- Job: one of two supports that hold an autosampler's beam above a chromatograph.
- Datum: x from the support's middle, y back from the beam's front face.
- Above: a clamp block, 25 mm wide, y = 22.5 to 72. In front of it, y = 12 to 22.5, its jaw ends 0.3 mm above the support's top face and must stay clear of it. Two M4 screws come down at (-7, 31) and (7, 53) and reach 9 mm in.
- Below: a 4 mm bracket leaf. Two M6 screws come up at (0, 31) and (0, 53) and reach 12 mm in.
- The two faces are 257 mm apart.
- Beside the lowest 61 mm, the chromatograph's side stands 20.5 mm from the middle.
- Load: 350 N down or 30 N up, with 40 N m fore and aft.
- Visible in a laboratory, wiped with solvents.
- 600 a year.

Every hole enters from an end, so a constant section does the whole job. At 600 a year an extrusion die is justified: saw to 257 mm, then drill and tap both ends in a jig.

The section is 25 x 60 mm in 6063, which leaves 8 mm to the chromatograph's side. Three chambers of 18 x 9.5 mm lighten it. Between them stand two solid lands about 12 mm thick, centred on y = 31 and 53, where all four screws go. An M6 thread keeps 3 mm of metal on either side there, which a plain 3.5 mm tube wall could not offer.

Bending is light: 40,000 N mm over a section modulus of about 9,500 mm³ gives 4 MPa. The screw lands and stiffness set the size, not strength. White paint covers the outside.

The model, in build123d:

```python
"""Leg. z = 0 is the beam's underside, 16 above the leg's top face."""

import math
from collections import namedtuple
from build123d import *

UP = (0, 0, 1)
DOWN = (0, 0, -1)
RIGHT = (1, 0, 0)
REAR = (0, 1, 0)
BEAM_Y = 283
BEAM_Z = 693
CLAMP_W = 25
CLAMP_FRONT = 12
CLAMP_REAR = 72
CLAMP_H = 16
POST_LANDS = (31, 53)
LEGS_X = (-20.5, 602.5)
LEG_FOOT = -273
BRACKET_T = 4
PARK_X = -101
TRAY_X = 329
WASH_X = 479.5
INCUBATOR_X = 728
DHS_X = 905.5
LEGS = [Pos(x, BEAM_Y, BEAM_Z) for x in LEGS_X]
PARK, TRAY, WASH, INCUBATOR, DHS = (Pos(x, BEAM_Y, BEAM_Z) for x in (PARK_X, TRAY_X, WASH_X, INCUBATOR_X, DHS_X))
POST_CLAMPS = [*LEGS, WASH, DHS]
PITCH = {2.5: 0.45, 3: 0.5, 4: 0.7, 5: 0.8, 6: 1.0, 8: 1.25}
Screws = namedtuple("Screws", "name size way seats grip frames")
SCREW_SETS = []


def screws(name, size, way, seats, grip, *frames):
    SCREW_SETS.append(Screws(name, size, way, seats, grip, frames))
    return SCREW_SETS[-1]


def thread_of(size):
    return tuple(float(n) for n in size.split()[1].lstrip("M").split("x"))


POST_SCREWS = screws("Post clamp screw", "ISO10642 M4x25", UP, [(x, y, 0) for x, y in zip((-7, 7), POST_LANDS)], CLAMP_H, *POST_CLAMPS, PARK)
POST_FOOT = [(0, y) for y in POST_LANDS]
LEG_SCREWS = screws("Leg screw", "ISO4762 M6x16", DOWN, [(x, y, LEG_FOOT - BRACKET_T) for x, y in POST_FOOT], BRACKET_T, *LEGS)


def outline(*corners):
    """A closed outline; a third number rounds its corner."""
    with BuildSketch() as sketch:
        Polygon(*[c[:2] for c in corners], align=None)
        for u, v, radius in (c for c in corners if len(c) == 3):
            fillet(sketch.vertices().sort_by_distance((u, v, 0))[0], radius)
    return sketch.sketch


def rectangle(u0, u1, v0, v1, radius=0):
    return outline(*[(u, v, radius) if radius else (u, v) for u, v in ((u0, v0), (u1, v0), (u1, v1), (u0, v1))])


def prism(axis, sketch, start, end, mode=Mode.ADD, taper=0):
    """Extrudes along X (the sketch is y, z), Y (x, z) or Z (x, y)."""
    plane, way = {"X": (Plane.YZ.offset(start), RIGHT), "Y": (Plane.XZ.offset(-start), REAR), "Z": (Plane.XY.offset(start), UP)}[axis]
    way, face = Vector(way) * (1 if end > start else -1), plane * sketch
    for one in face.faces():
        extrude(one if one.normal_at().dot(way) > 0 else -one, abs(end - start), mode=mode, taper=taper)


def facing(way, spot):
    return Plane(spot, RIGHT if abs(way[0]) < 0.9 else REAR, way).location


def round_body(*profile):
    """A solid of revolution about z; the profile is (diameter, z), closed along the axis unless it is a ring."""
    with BuildPart() as body:
        with BuildSketch(Plane.XZ):
            Polygon(*[(d / 2, z) for d, z in profile], align=None)
        revolve(axis=Axis.Z)
    return body.part


def bore(way, spots, *profile):
    """Holes that open toward way; the profile is (diameter, depth) from the mouth inward."""
    tool = round_body((0, -profile[0][1]), *[(d, -depth) for d, depth in profile], (0, -profile[-1][1]))
    add([facing(way, spot) * tool for spot in spots], mode=Mode.SUBTRACT)


def drill(way, spots, d, depth, lead_in=0):
    bore(way, spots, *([(d + 2 * lead_in, 0), (d, lead_in)] if lead_in else [(d, 0)]), (d, depth))


def tap(way, spots, m, depth, pitch=None):
    pitch = pitch or PITCH[m]
    bore(way, spots, (m, 0), (m, depth), (m - pitch, depth), (m - pitch, depth + 2 * pitch))


def mouths(s):
    return [Vector(p) - Vector(s.way) * s.grip for p in s.seats]


def tap_holes(s, through=None):
    m, length = thread_of(s.size)
    if through:
        drill(s.way, mouths(s), m, through)
    else:
        tap(s.way, mouths(s), m, math.ceil(length - s.grip + 1.5 * PITCH[m]))


def post_section():
    half = CLAMP_W / 2
    return rectangle(-half, half, CLAMP_FRONT, CLAMP_REAR, 1.5) - [rectangle(3.5 - half, half - 3.5, y - 4.5, y + 5, 2) for y in (20, 41.75, 63.5)]


def post(foot_screws):
    prism("Z", post_section(), mouths(foot_screws)[0].Z, -CLAMP_H)
    tap_holes(POST_SCREWS)
    tap_holes(foot_screws)


with BuildPart() as leg:
    post(LEG_SCREWS)

result = leg.part
```
